In a wind turbine's generator, twelve copper coils stand between two turning magnet rings. This part binds them into one plate. Heights are from its middle plane.

- Coils: 7.6 mm thick, 30° apart, 2.1 mm between neighbours, from radius 47.7 to 96.5 mm. Their eyes stay open for air.
- Glass skins, 0.2 mm thick, 197 mm across with a 91 mm hole, cover both faces.
- Magnets: 5 mm above and below the middle. Drum round it: 200 mm bore.
- Steel carrier: a 66 mm sleeve, top at -1.5 mm. Its web, 84 mm across, lies from -7 to -4 mm, with twelve 5 mm holes on a 75 mm circle.
- Two layers of 2.5 mm wire run above the carrier, within radius 45.5 mm.
- Turning screw heads underneath leave 90 mm free, down to the magnets' cage, which turns with them: its top is at -10.5 mm, its bore 86 mm.
- Braking torque: 130 N m. Winding: an estimated 175 °C, when it brakes without end.
- It must insulate and cause no magnetic drag.
- 1,500 a year.

Iron would cog, and any metal between the magnets would carry eddy currents. So the coils are cast in a filled epoxy of class H, good for 180 °C and hot cured for the 175 °C. Casting under vacuum draws the air out from between the turns.

The resin is 7.6 mm thick, flush with the coils. With both skins the plate is 8 mm, which leaves 1 mm to the magnets on each side. At 197 mm across it closes round the coils with 2 mm and clears the drum by 1.5 mm.

The braking torque leaves through the carrier. Resin fills the twelve holes in its web: 130 N m / 37.5 mm / 12 = 290 N on each plug, or 15 MPa in shear, even if the resin's grip on the steel counts for nothing. A hub, 87 mm across at its foot, wraps the web with 2.2 mm below and 2.5 mm above, and passes inside the screw heads, 1.3 mm above the cage. Over it the resin is left out as a trough, 5.3 mm deep, for the two layers of wire.

CAD program (build123d, mm):

```python
"""Stator disc. The resin between the skins. It closes round each coil, and only the tails come through into the trough."""

import math
from build123d import *

UP = (Align.CENTER, Align.CENTER, Align.MIN)
DRUM_H = 44
DRUM_WALL = 4
DRUM_TOP = DRUM_H / 2
ROOM_TOP = DRUM_TOP - DRUM_WALL
SET_SCREW_ANGLE = -45
COLLAR_TOP = -13.5
STATOR_SEAT = 48
KEY_W = 8
KEY_L = 18
KEY_SUNK = 4
KEYWAY_DEEP = 3.3
KEY_ANGLE, KEY_GAP = SET_SCREW_ANGLE, 0.3  # the keyway in the carrier's bore, for the fixed spindle, is opposite the coils' leads; the key clears a shim under the carrier
SHIM_T = 0.5
LEAD_ANGLE = 135
MAGNET_T = 8
IRON_T = 5
IRON_FACE = ROOM_TOP - IRON_T
AIR_GAP = 1
STATOR_TOP = IRON_FACE - MAGNET_T - AIR_GAP
STATOR_D, SKIN_T = 197, 0.2
TROUGH_D, TROUGH_Z = 91, -1.5  # the links and their joints are potted in the trough
STATOR_HUB_D, STATOR_HUB_Z = 87, -9.2
COILS, COIL_R, COIL_EYE, COIL_LEG, COIL_GAP, COIL_CORNER = 12, 72, 21.6, 13.5, 2.1, 1.5
COIL_T = 2 * (STATOR_TOP - SKIN_T)
COIL_STEP = 360 / COILS
CARRIER_D, CARRIER_WEB_D, CARRIER_WEB_T, CARRIER_WEB_Z = 66, 84, 3, -7  # pressed on, and keyed against the braking torque
CARRIER_KEYS, CARRIER_KEY_D, CARRIER_KEY_PCD = 12, 5, 75  # the resin keys through these
CARRIER_Z = COLLAR_TOP + SHIM_T


def polar(r, angle, z=0):
    return Vector(r * math.cos(math.radians(angle)), r * math.sin(math.radians(angle)), z)


def circle_of(pcd, count, z=0, start=0):
    return [polar(pcd / 2, start + 360 * k / count, z) for k in range(count)]


def radial(r, angle, z):
    """A place whose Z points away from the turbine's axis, with Y upward."""
    return Plane(polar(r, angle, z), x_dir=polar(1, angle + 90), z_dir=polar(1, angle)).location


def facing(points, way):
    """Places at these points on a face that looks up (1) or down (-1)."""
    return [Location(p, (0 if way > 0 else 180, 0, 0)) for p in points]


KEY_SEAT = radial(STATOR_SEAT / 2 - KEY_SUNK, KEY_ANGLE, CARRIER_Z + KEY_GAP + KEY_L / 2)
CARRIER_HOLES = facing(circle_of(CARRIER_KEY_PCD, CARRIER_KEYS, CARRIER_WEB_Z + CARRIER_WEB_T), 1)


def half_section(*corners):
    """The half section of a turned piece, from corners (r, z); a third number rounds the corner, or chamfers it if negative."""
    with BuildSketch(Plane.XZ) as section:
        with BuildLine():
            Polyline([c[:2] for c in corners], close=True)
        make_face()
        for r, z, size in (c for c in corners if len(c) == 3):
            corner = section.vertices().sort_by_distance((r, z, 0))[0]
            if size > 0:
                fillet(corner, size)
            else:
                chamfer(corner, -size)
    return section.sketch


def make_stator_carrier():
    web_top = CARRIER_WEB_Z + CARRIER_WEB_T
    with BuildPart() as part:
        revolve(half_section((STATOR_SEAT / 2, CARRIER_Z, -0.5), (CARRIER_D / 2, CARRIER_Z), (CARRIER_D / 2, CARRIER_WEB_Z),
                             (CARRIER_WEB_D / 2, CARRIER_WEB_Z), (CARRIER_WEB_D / 2, web_top), (CARRIER_D / 2, web_top),
                             (CARRIER_D / 2, TROUGH_Z), (STATOR_SEAT / 2, TROUGH_Z, -0.3)), Axis.Z)
        with Locations(*CARRIER_HOLES):
            Hole(CARRIER_KEY_D / 2)
        with Locations(KEY_SEAT):
            Box(KEY_W, 2 * KEY_L, KEY_SUNK + KEYWAY_DEEP, align=UP, mode=Mode.SUBTRACT)
    return part.part


def coil_eye(grown=0):
    """The wedge that a coil is wound on, about its middle."""
    half = math.radians(COIL_STEP / 2)
    inner, outer = ((COIL_R + x) * math.tan(half) - (COIL_LEG + COIL_GAP / 2) / math.cos(half) for x in (-COIL_EYE / 2, COIL_EYE / 2))
    with BuildSketch() as eye:
        Polygon((-COIL_EYE / 2, -inner), (COIL_EYE / 2, -outer), (COIL_EYE / 2, outer), (-COIL_EYE / 2, inner), align=None)
        fillet(eye.vertices(), COIL_CORNER)
        if grown:
            offset(amount=grown)
    return eye.sketch


COIL_ANGLES = [LEAD_ANGLE + (k - 1) * COIL_STEP for k in range(COILS)]
COIL_PLACES = [Location(polar(COIL_R, a), (0, 0, a)) for a in COIL_ANGLES]

outline, carrier, face = coil_eye(COIL_LEG), make_stator_carrier(), COIL_T / 2
with BuildPart() as part:
    revolve(half_section((CARRIER_D / 2, STATOR_HUB_Z), (STATOR_HUB_D / 2, STATOR_HUB_Z), (TROUGH_D / 2, -face), (STATOR_D / 2, -face),
                         (STATOR_D / 2, face), (TROUGH_D / 2, face), (TROUGH_D / 2, TROUGH_Z), (CARRIER_D / 2, TROUGH_Z)), Axis.Z)
    add(carrier, mode=Mode.SUBTRACT)
    with BuildSketch():
        with Locations(*COIL_PLACES):
            add(outline)
    extrude(amount=STATOR_TOP, both=True, mode=Mode.SUBTRACT)

result = part.part
```
